This plate closes the open side of a greased gear case in a robot's right-hand track drive and carries the motor. Datum: the output axle's axis and the case's rim; x forward, y up, heights into the case. The 4 mm axle ends 1.5 mm outside the rim. Two 3 mm gear pins, at (-10.9, 19.0) and (7.0, 16.6), end 1.9 mm outside it; their gears start 0.5 and 3.9 mm inside. The output wheel starts at 7.2 mm. The motor's axis is at (-26.8, 27.5); it has a 6.4 mm boss, 1.6 mm high, and two M2.5 threads 17 mm apart. The case's rim runs 18 mm round the axle and the second pin and 13.5 mm round the motor, with bosses for 2.9 mm thread-forming screws at (-31.8, 9.5), (26.8, 22) and (15.3, -12.5). The axle presses with up to 50 N, each pin with 25 N. 50,000 a year.

Gear centres have to stay true under load and motor heat, so I take PC-ABS, moulded, which is stiffer when warm than plain ABS. The plate is 2.5 mm thick and follows the case's outline.

Each gear pin gets a boss that reaches almost to its gear: 0.3 mm high under the first gear and 3.7 mm under the second, each 0.2 mm short of it, so the bosses also keep the gears in place. The pins end in 3.05 mm holes.

The axle's boss is 8 mm across and 3.5 mm high. Its hole is blind, with 1 mm of wall behind, so the axle can't work out toward the motor. A straight land 2.8 mm long holds it, and 50 N on 4 x 2.8 mm is 4.5 MPa.

The motor's boss is centred in a 6.5 mm hole, and its two screws lie square to the line toward the first gear. Three 3.2 mm holes take the case's screws.

The model, in build123d:

```python
"""Right motor plate. Carries the motor and closes the gear case.

The output axle stands at (-29.25, 25) and the case's rim at z = 2.5; x runs forward, y up and z into the case.
"""

from math import acos, atan2, cos, degrees, hypot, radians, sin, tan
from build123d import *

DRAFT = 0.6
SEAT_LAND = 2.8
BOSS = 6.0
CLEAR = 3.2
MODULE = 0.6
PINION = 12
WHEEL = 48
CENTRES = MODULE * (PINION + WHEEL) / 2
FIRST_GEAR_Z = 3
PLATE_T = 2.5
GEAR_PIN = 3
GEAR_ROOM = 18
MOTOR_HOLES, MOTOR_BOSS, MOTOR_ROOM = 8.5, 6.4, 13.5  # 370 and 520 motor face: M2.5, 17 apart
TRACK_Y = -3
TRACK_R = 25
TRACK_PITCH = 5
SPROCKET_TEETH = 27
TRACK_TEETH = 48
WHEELBASE = TRACK_PITCH * (TRACK_TEETH - SPROCKET_TEETH) / 2
DRIVE_AT = (TRACK_Y - WHEELBASE / 2, TRACK_R)
TRACK_MOTOR_AT, FIRST_GEAR_ANGLE = (-56, 52.5), -28
AXLE = 4
CASE_SCREWS = [(-61, 34.5), (-2.5, 47), (-14, 12.5)]
AXLE_END = 41
DRIVE_AXLE_L = 40
AXLE_BOSS = 8
SECOND_GEAR_Z = 6.4
SIDES = (1, -1)  # right, left
SUBTRACT = Mode.SUBTRACT


def polar(r, angle, at=(0, 0)):
    return at[0] + r * cos(radians(angle)), at[1] + r * sin(radians(angle))


def discs(d, points=((0, 0),)):
    with BuildSketch() as s:
        with Locations(*points):
            Circle(d / 2)
    return s.sketch


def hull(circles, grow=0):
    """The outline stretched round circles (x, y, r), given anticlockwise."""
    ring = [(x, y, r + grow) for x, y, r in circles]
    normals = [degrees(atan2(b[1] - a[1], b[0] - a[0]) - acos((a[2] - b[2]) / hypot(b[0] - a[0], b[1] - a[1])))
               for a, b in zip(ring, ring[1:] + ring[:1])]
    with BuildSketch() as s:
        with BuildLine():
            for k, (a, b) in enumerate(zip(ring, ring[1:] + ring[:1])):
                CenterArc(a[:2], a[2], normals[k - 1], (normals[k] - normals[k - 1]) % 360)
                Line(polar(a[2], normals[k], a), polar(b[2], normals[k], b))
        make_face()
    return s.sketch


def drafted(sketch, z0, z1, angle=DRAFT):
    """The sketch at z0, drawn to z1; it narrows on the way by the draft angle."""
    solids = []
    for face in sketch.faces():
        with BuildPart() as feature:
            extrude(face, amount=abs(z1 - z0), dir=(0, 0, 1))
            if angle:
                draft(feature.faces().sort_by(Axis.Z)[1:-1], Plane.XY, angle)
        solids.append(feature.solid() if z1 > z0 else feature.solid().mirror(Plane.XY))
    return Pos(0, 0, z0) * Part(solids)


def pad(sketch, z0, z1, angle=DRAFT, on=Plane.XY, mode=Mode.ADD):
    add(on.location * drafted(sketch, z0, z1, angle), mode=mode)


def posts(points, d, z0, z1, angle=DRAFT, on=Plane.XY, mode=Mode.ADD):
    """Round pins of diameter d at z0."""
    h = abs(z1 - z0)
    pin = Solid.make_cone(d / 2, d / 2 - lean(h, angle), h) if angle else Solid.make_cylinder(d / 2, h)
    add([on.location * Pos(x, y, z0) * Rot(0 if z1 > z0 else 180, 0, 0) * pin for x, y in points], mode=mode)


def holes(points, d, z0, z1, angle=0, on=Plane.XY):
    posts(points, d, z0, z1, angle, on, SUBTRACT)


def seats(points, d, z0, z1, grip=None):
    """Holes that grip a pin, bush or bearing on a straight land about z = grip, and open from it toward z0 and z1."""
    way = 1 if z1 > z0 else -1
    start = z1 - way * SEAT_LAND if grip is None else grip - way * SEAT_LAND / 2
    holes(points, d, start, start + way * SEAT_LAND)
    for land, mouth in ((start, z0), (start + way * SEAT_LAND, z1)):
        if abs(mouth - land) > 0.01:
            holes(points, d + 2 * lean(abs(mouth - land)), mouth, land, DRAFT)


def hand(part, side):
    """The right-hand piece, or its mirror image."""
    with BuildPart() as piece:
        add(part)
        if side < 0:
            mirror(about=Plane.YZ, mode=Mode.REPLACE)
    return piece.part


def lean(length, angle=DRAFT):
    return length * tan(radians(angle))


def motor_screws(motor, gear_at):
    line = degrees(atan2(gear_at[1] - motor[1], gear_at[0] - motor[0]))
    return [polar(MOTOR_HOLES, line + s * 90, motor) for s in SIDES]


FIRST_GEAR_AT = polar(CENTRES, FIRST_GEAR_ANGLE, TRACK_MOTOR_AT)
GEAR_SPAN = hypot(DRIVE_AT[0] - FIRST_GEAR_AT[0], DRIVE_AT[1] - FIRST_GEAR_AT[1])
SECOND_GEAR_AT = polar(CENTRES, degrees(atan2(DRIVE_AT[1] - FIRST_GEAR_AT[1], DRIVE_AT[0] - FIRST_GEAR_AT[0]) + acos(GEAR_SPAN / 2 / CENTRES)), FIRST_GEAR_AT)


def case_plan(grow=0):
    return hull([(*DRIVE_AT, GEAR_ROOM), (*SECOND_GEAR_AT, GEAR_ROOM), (*TRACK_MOTOR_AT, MOTOR_ROOM)], grow)


side = 1

with BuildPart() as plate:
    pad(case_plan() + discs(BOSS + 0.3, CASE_SCREWS), PLATE_T, 0)
    posts([FIRST_GEAR_AT], 6, PLATE_T, FIRST_GEAR_Z - 0.2, 0)
    posts([SECOND_GEAR_AT], 5.6, PLATE_T, SECOND_GEAR_Z - 0.2)
    posts([DRIVE_AT], AXLE_BOSS, PLATE_T, SECOND_GEAR_Z - 0.4)
    holes([FIRST_GEAR_AT, SECOND_GEAR_AT], GEAR_PIN + 0.05, 0, 10)
    seats([DRIVE_AT], AXLE + 0.05, SECOND_GEAR_Z - 0.4, AXLE_END - DRIVE_AXLE_L)
    holes([TRACK_MOTOR_AT], MOTOR_BOSS + 0.1, 0, 4)
    holes(motor_screws(TRACK_MOTOR_AT, FIRST_GEAR_AT), 2.7, 0, 4)
    holes(CASE_SCREWS, CLEAR, 0, 4)

result = hand(plate.part, side)
```
